- Tip of a prosthetic little finger. It bends by 70° toward the palm and must stop when straight.
- Datum: middle of the joint pin; Z to the fingertip, Y to the finger's back.
- Neighbouring segment: a tongue 10.5 mm wide on the pin, which reaches 4.5 mm past it and has a heel at the back, flat to 5.8 mm behind the pin and bevelled from there. The segment's full width begins 8.8 mm before the pin.
- Pin: 2.9 mm shank; head and end screw lie over faces 16 mm apart.
- Return spring on the pin: its leg, 0.65 mm wire and 11.5 mm long, runs into this piece 3.15 mm beside the middle, toward +X, and 2.55 mm behind the pin.
- Closing line: 1 mm braid, arriving 3.4 mm in front of the pin. It ends here in a knot and pulls with up to 133 N, when its servo stalls and the liner takes little.
- Size of an adult's finger: 23 to 29 mm beyond the pin, no more than 19 mm wide.
- 30 a year.

With 133 N on a knot, the line's end decides the inside. A 2 mm channel leads to a 4 mm well 14.5 mm beyond the pin. The well opens at the back, so a knot bigger than the channel can be tied and renewed there. The channel's mouth is flared with a radius of 2 mm, because the line rubs there at every bend.

The joint end is a fork with a slot of 11.1 mm, which gives the tongue 0.3 mm on each side. Its floor lies 4.8 mm from the pin, 0.3 mm clear of the tongue's heel, which stops the tip within about 3° of straight. On the palm side the ears are rounded for the 70° of bend. The spring's leg lies in a 2 mm hole that ends short of the well.

The tip is 17 mm wide, ends 25.5 mm beyond the pin and is domed. Its back is flat: it is printed in PETG lying on it, so the layers run along the finger. The pin hole is reamed to 3 mm.

The model, in build123d:

```python
"""Little distal."""

import math
from collections import namedtuple
from build123d import *

GAP = 0.3  # between printed faces that move or meet at a seam
CHANNEL_D = 2.0
Finger = namedtuple("Finger", "first second tip width tongue pin")
SIZES = {"Little": Finger(28, 23.5, 25.5, 17, 10.5, 16), "Finger": Finger(32, 27, 35, 19, 12, 18), "Middle": Finger(33.5, 29, 38.5, 20, 12, 18)}
Hinge = namedtuple("Hinge", "swing reach floor ear shoulder window")
END_JOINT = Hinge(70, 4.5, 4.8, 6, 8.8, 5.2)
FINGER_FRONT, FINGER_FLAT = 6.3, 0.72  # pin to palm side; the flat back as a share of the radius
EAR_EDGE = 0.5  # a fork's ears end blunt on the palm side
CLOSING_Y = -3.4
MOUTH_R, MOUTH_ANGLE = 2, 60  # the line slides over this radius at the channel's mouth
Spring = namedtuple("Spring", "wire r turns preload bent leg window sleeve")
LONG_LEG = 11.5
COIL_GAP = 0.05
JOINT_SPRING = Spring(0.65, 2.55, 9, 35, 0, LONG_LEG, 5.6, 4)
FINGERTIP = [(15, 1), (8, 0.88), (4, 0.67), (1.5, 0.45), (0, 0.24)]  # distance from the end in tenths of the finger's radius, share of that radius
PIN_HOLE = 3
PIN_HEAD_D = 4.2
CUT, KEEP = Mode.SUBTRACT, Mode.INTERSECT
ON_BASE = (Align.CENTER, Align.CENTER, Align.MIN)
SIDES = (-1, 1)


def block(x, y, z, mode=Mode.ADD):
    """A box between two values on each axis."""
    with Locations([(sum(x) / 2, sum(y) / 2, sum(z) / 2)]):
        Box(abs(x[1] - x[0]), abs(y[1] - y[0]), abs(z[1] - z[0]), mode=mode)


def peg(at, way, d, length, mode=Mode.ADD):
    with Locations(Plane(at, z_dir=way)):
        Cylinder(d / 2, length, align=ON_BASE, mode=mode)


def hole(at, way, d, depth, mouth=0.0):
    """A hole that starts at a point; mouth is the diameter of its countersink or lead-in."""
    peg(at, way, d, depth, CUT)
    if mouth:
        with Locations(Plane(at, z_dir=way)):
            Cone(mouth / 2, d / 2, (mouth - d) / 2, align=ON_BASE, mode=CUT)


def polar(r, degrees):
    return r * math.cos(math.radians(degrees)), r * math.sin(math.radians(degrees))


def facing(at, way):
    """The place of a screw, insert or pin whose +Z points along way."""
    return Plane(at, z_dir=way).location


def spot(place, x=0.0, y=0.0, z=0.0):
    return (place * Pos(x, y, z)).position


def heading(place, x, y, z):
    return spot(place, x, y, z) - place.position


LOWER_END = Rot(0, 180, 0)  # at either end of a segment, local Z points out of it and Y to its back


def nose(end, reach, swing, back, heel=2.5):
    """Rounds an end about its pin on the palm side, and leaves a heel with a bevelled corner behind."""
    corner = Vector(-reach * math.tan(math.radians(swing / 2)), reach)
    far = corner - Vector(polar(70, swing))
    with BuildSketch(Plane.YZ) as outline:
        Polygon((back, far.Y), (back, reach - heel), (back - heel, reach), corner, far, align=None)
        fillet(outline.vertices().sort_by_distance(corner)[0], reach)
    extrude(end * outline.sketch, amount=15, both=True, mode=KEEP)


def pin_hole():
    hole((-15, 0, 0), (1, 0, 0), PIN_HOLE, 30)


def coil_half(spring):
    """From the middle of a spring to each leg."""
    return (spring.turns + spring.bent / 360) * (spring.wire + COIL_GAP) / 2


def leg_hole(place, spring):
    """A spring's leg presses on the back of this hole"""
    hole(spot(place, -coil_half(spring), spring.r + (spring.wire - CHANNEL_D) / 2), heading(place, 0, 0, -1), CHANNEL_D, spring.leg + 0.5)


def mouth(at, way, d=CHANNEL_D):
    """Flares a channel's end, so that the line runs over no edge"""
    r, deep = d / 2, polar(MOUTH_R, MOUTH_ANGLE)[1]
    arc = [(r + MOUTH_R - u, deep - v) for u, v in (polar(MOUTH_R, MOUTH_ANGLE * share) for share in (0, 0.5, 1))]
    with BuildSketch(Plane.XZ) as half:
        with BuildLine():
            ThreePointArc(*arc)
            Polyline(arc[-1], (0, 0), (0, deep), arc[0])
        make_face()
    revolve(facing(at, way) * half.sketch, Axis(at, way), mode=CUT)


def fork(end, tongue_w, pin, hinge):
    """Two ears, each with a flat seat for the pin's head."""
    with Locations(end):
        peg((-pin / 2, 0, 0), (1, 0, 0), PIN_HEAD_D + 1, pin)
        block((-tongue_w / 2 - GAP, tongue_w / 2 + GAP), (-15, 15), (-hinge.floor, 15), CUT)
        pin_hole()
        for side in SIDES:
            hole((side * pin / 2, 0, 0), (side, 0, 0), PIN_HEAD_D + 1, 5)
            hole((side * pin / 2, 0, 0), (-side, 0, 0), PIN_HOLE, 1, PIN_HOLE + 0.6)


def finger_section(size):
    """Radius, middle and back of a finger."""
    r = size.width / 2
    return r, r - FINGER_FRONT, r - FINGER_FRONT + FINGER_FLAT * r


def finger_fork(end, size, hinge):
    r, middle, _ = finger_section(size)
    half = math.sqrt(r ** 2 - (size.tongue / 2 + GAP + EAR_EDGE) ** 2)
    fork(end, size.tongue, size.pin, hinge)
    with Locations(end):
        block((-15, 15), (-15, middle - half), (-hinge.floor, 15), CUT)
    leg_hole(end, JOINT_SPRING)


def channel(z0, z1, both=True):
    hole((0, CLOSING_Y, z0), (0, 0, 1), CHANNEL_D, z1 - z0)
    mouth((0, CLOSING_Y, z0), (0, 0, 1))
    if both:
        mouth((0, CLOSING_Y, z1), (0, 0, -1))


KNOT_Z, KNOT_D = LONG_LEG + 3, 4
size = SIZES["Little"]

r, middle, back = finger_section(size)
dome = [(r * share, size.tip - down * r / 10) for down, share in FINGERTIP]
with BuildPart() as segment:
    with BuildSketch(Plane.XZ.offset(-middle)):
        with BuildLine():
            Spline(*dome, tangents=[(0, 1), (-1, 0.5)])
            Polyline(dome[-1], (0, size.tip), (0, -10), (r, -10), dome[0])
        make_face()
    revolve(axis=Axis((0, middle, 0), (0, 0, 1)))
    nose(LOWER_END, END_JOINT.ear, END_JOINT.swing, back)
    finger_fork(LOWER_END, size, END_JOINT)
    channel(END_JOINT.floor, KNOT_Z, both=False)
    hole((0, CLOSING_Y - 1.2, KNOT_Z), (0, 1, 0), KNOT_D, 20)  # the line is knotted in this well

result = segment.part
```
